Design the soft cover for the handles of a pair of one-hand snips. It spreads the squeeze over palm or fingers and must not creep, twist or peel in a damp, sappy hand.

Measure from the pivot: x to the rear, y outwards to the hand, z across the thickness.

The cover sits on a glass-filled nylon handle. The hard bar is 13 mm thick, and its edge with the cover runs from (10, 11) to (106, 12.5). Beyond that edge stands a core 7 mm thick with a 3.2 mm neck, pierced by three 2.5 mm holes at x = 51, 62 and 73, y = 14.1. The core's crown peaks at y = 19.8 at x = 61.5, and dips to y = 16.7 at x = 31.5, where the first finger lies. A hard shoulder closes the front.

The hand presses with up to 150 N, centred at x = 61.5. Each tool takes two covers: 400,000 a year.

A pushed-on sleeve could twist and let sap in underneath, so I mould the cover in place, in TPE of about 60 Shore A. The melt fills the neck, 1.9 mm deep on each face, and runs through the three holes, so the two sides are tied together through the core. Over most of the length the hold doesn't rest on adhesion alone. At both ends it does: the neck starts only at x = 20.5, and the crown that the cover hooks behind fades out at about x = 91. The last 15 mm of the cover thus has no key, and past the core's end at x = 97.5 it thins from about 3.2 to 0.7 mm. Only the bond keeps the ends from peeling, so the TPE must be a grade made to bond to glass-filled PA6; ordinary grades hardly stick to nylon.

Over the crown the layer is 2.5 mm: the palm curve has a 100 mm radius and peaks at y = 22.3, and the finger hollow has a 28 mm radius and bottoms at y = 19.2. On the faces it is 3 mm thick, which brings it flush with the 13 mm bar.

Along the front and the faces it ends against the hard plastic at a full step, with no feathered edge to lift; it thins only at the tail. Its front corner is rounded in outline, and the outer edges roll over into the flat faces, so nothing sharp presses on the hand.

The model, in CadQuery:

```python
"""Grip."""

from math import acos, atan2, cos, hypot, radians, sin
import cadquery as cq

HALF = 6.5  # half its thickness
DRAFT = 1
PARTING = 0.15  # height at which the two sides of the form meet, just off mid-thickness (z = 0)
CHEEK_R, ARM_ANGLE = 7.4, 42.5
BAR_Y, BAR_ANGLE = 7.2, 0.9


def polar(r, angle):
    return cq.Vector(r * cos(radians(angle)), r * sin(radians(angle)))


def on_arm(along, r):
    """An arc that touches the slanted front edge."""
    centre = polar(along, ARM_ANGLE) + polar(CHEEK_R - r, ARM_ANGLE + 90)
    return centre.x, centre.y, r


def on_bar(along, r):
    """An arc that touches the bar's inner edge."""
    centre = polar(along, BAR_ANGLE) + polar(BAR_Y + r, BAR_ANGLE + 90)
    return centre.x, centre.y, r


def inset(arc, by):
    return arc[0], arc[1], arc[2] - by


CHEEK = (0, 0, CHEEK_R), (0, 0, 6.2)
ARMPIT = on_bar(22.5, -10), (22.5, -2.4, -11.4)
CHIN = on_arm(15, 2), (8.5, 13.3, 1.3)
NOSE = on_bar(10.6, 5), (10.5, 12.4, 3.4)
HEEL = on_bar(103, 2.8), (93, 11.3, 0.8)
TAIL = (104.8, 12.1, 1.2), (93.8, 11.6, 0.4)
PALM = (61.5, -77.7, 100), (61.5, -83.5, 100)
THROAT = (31.5, 47.2, -28), (31.5, 42.5, -28)
SHOULDER = on_arm(24.9, 3.5), (15.5, 16.3, 2.5)
SEAM, GRIP_ANGLE, GRIP_NOSE_R = [(5.7, 10.8), (60, 12.2), (110, 12.5)], 40.5, 2.2
LAYER, CROWN, CORE_HALF, NECK_HALF = 2.5, 3.2, 3.5, 1.6
CORE = [((8.5, 12, 2.2), (8.7, 12, 1.9)), ((96, 12.2, 1.5), (93.5, 11.7, 0.8)),
        (inset(PALM[0], LAYER), (61.5, -80, 97.5)), (inset(THROAT[0], LAYER), (31.5, 45.5, -30.5)),
        ((15.5, 18.5, 2), (15.3, 17, 2))]
NECK = [(22.5, 12, 2), (99, 12.5, 2), inset(PALM[0], LAYER + CROWN), inset(THROAT[0], LAYER + CROWN)]
KEYS_AT, KEYS_PITCH, KEYS_COUNT, KEYS_D = (62, 14.1), 11, 3, 2.5


def outline(arcs, z):
    """The closed wire at height z around arcs that are joined anticlockwise by their common tangents."""
    lines = []
    for (x0, y0, r0), (x1, y1, r1) in zip(arcs, arcs[1:] + arcs[:1]):
        dx, dy = x1 - x0, y1 - y0
        out = atan2(dy, dx) - acos((r0 - r1) / hypot(dx, dy))
        lines.append(((x0 + r0 * cos(out), y0 + r0 * sin(out)),
                      (x1 + r1 * cos(out), y1 + r1 * sin(out))))
    wire = cq.Workplane("XY", origin=(0, 0, z)).moveTo(*lines[0][0])
    for (_, end), (following, _) in zip(lines, lines[1:] + lines[:1]):
        wire = wire.lineTo(*end).tangentArcPoint(following, relative=False)
    return wire.close()


def pillow(arcs, top):
    """One side of a moulding: it leaves the parting with draft and rounds over into its flat face at top."""
    sections = []
    for turn in map(radians, range(0, 91, 15)):
        share = 0.9 * (1 - cos(turn)) + 0.1 * sin(turn)
        section = [tuple(a + (b - a) * share for a, b in zip(rim, flat)) for rim, flat in arcs]
        sections.append(outline(section, PARTING + (top - PARTING) * sin(turn)).val())
    return cq.Workplane(obj=cq.Solid.makeLoft(sections))


def handle_body():
    """The outer form of handle and grip together: the cheek on one side, a round nose on the other."""
    bar = [HEEL, TAIL, PALM, THROAT, SHOULDER]
    return pillow([*bar, CHEEK, ARMPIT], HALF).union(pillow([*bar, CHIN, NOSE], -HALF))


def grip_zone():
    """All that lies beyond the seam between hard and soft."""
    start, _, end = SEAM
    reach = polar(30, GRIP_ANGLE)
    zone = (
        cq.Sketch()
        .arc(*SEAM)
        .segment(end, (end[0], end[1] + 20))
        .segment((end[0], end[1] + 20), (start[0] + reach.x, start[1] + reach.y))
        .segment((start[0] + reach.x, start[1] + reach.y), start)
        .assemble()
        .vertices("<X")
        .fillet(GRIP_NOSE_R)
    )
    return (
        cq.Workplane("XY", origin=(0, 0, PARTING))
        .placeSketch(zone)
        .extrude(HALF + 1 - PARTING, taper=-DRAFT)
        .mirror("XY", (0, 0, PARTING), union=True)
    )


def grip_core():
    # A necked and pierced rib that keys the grip
    neck = outline(NECK, NECK_HALF).extrude(HALF, taper=-3 * DRAFT)
    keys = (
        cq.Workplane("XY")
        .center(*KEYS_AT)
        .rarray(KEYS_PITCH, 1, KEYS_COUNT, 1)
        .circle(KEYS_D / 2)
        .extrude(HALF, both=True)
    )
    return (
        pillow(CORE, CORE_HALF)
        .union(pillow(CORE, -CORE_HALF))
        .cut(neck)
        .cut(neck.mirror("XY"))
        .cut(keys)
    )


def make_grip():
    return handle_body().intersect(grip_zone()).cut(grip_core())


result = make_grip()
```
